On the nose of a chain-towed cart, a rocking plate swings 20° about a 10 mm cross pin when the bumper is pushed, and this lug holds one end of that pin. Taking the pin's axis as datum, the steel backing plate on which the lug stands has its face 23.2 mm to the rear and reaches 18 mm above and 56 mm below the axis. The outer face of the rocker's ear is 45.2 mm from the cart's centreline and the pin's retaining clip 52.6 mm from it. At full swing the ear's heel lands on the backing plate, 40 to 52 mm below the axis, and stops the rocker. In the worst push the pin pulls forward on each lug with 1.6 kN. Dry indoor use, 40 a year.

Between rocker and clip there are 7.4 mm for the lug and its side play. A 6.35 mm plate fits and leaves about 0.75 mm beside the rocker. S235 is enough, and the outline is laser-cut.

The eye has a 14 mm radius round a 10.2 mm hole. Its net section is 17.8 x 6.35 = 113 mm², so 1.6 kN gives 14 MPa; the pin bears on the hole with 25 MPa.

The root is 56 mm tall, for a long weld. It ends 14 mm above the pin, because the backing plate stops at 18 mm, and gains its length downward, to 42 mm below. The outboard side is welded over the full height, but the rocker's side only from the top to 20 mm below the pin, where the ear at full swing is still 4.4 mm off the backing plate. Carried on to the bottom, a 4 mm fillet there would catch the heel and stop the rocker more than 4° early. The pin hole is drilled in line with the opposite lug after welding, so that welding distortion cannot bind the pin.

CAD program (CadQuery, mm):

```python
"""Rocker lug."""

from math import acos, atan2, cos, degrees, hypot, radians, sin
import cadquery as cq

T5 = 4.76
T6 = 6.35
NOSE_FRONT = -308
SMALL_HOLE_D = 10.2
ROCKER_X = -336
EAR_R = 14


def polar(length, angle, start=(0, 0)):
    return start[0] + length * cos(radians(angle)), start[1] + length * sin(radians(angle))


def heading(a, b):
    return degrees(atan2(b[1] - a[1], b[0] - a[0]))


def apart(a, b):
    return hypot(b[0] - a[0], b[1] - a[1])


def tangent(point, centre, radius, way):
    """Where a line from point touches the circle."""
    return polar(radius, heading(centre, point) + way * degrees(acos(radius / apart(centre, point))), centre)


def eye_outline(points, centre, radius):
    """Straight edges through points (anticlockwise), closed by a round end about centre."""
    start, end = tangent(points[-1], centre, radius, 1), tangent(points[0], centre, radius, -1)
    first = heading(centre, start)
    middle = polar(radius, first + (heading(centre, end) - first) % 360 / 2, centre)
    return cq.Workplane("XY").polyline([end, *points, start]).threePointArc(middle, end).close()


root = NOSE_FRONT - T5 - ROCKER_X
result = (
    eye_outline([(root, -3 * EAR_R), (root, EAR_R)], (0, 0), EAR_R)
    .moveTo(0, 0)
    .circle(SMALL_HOLE_D / 2)
    .extrude(T6 / 2, both=True)
)
```
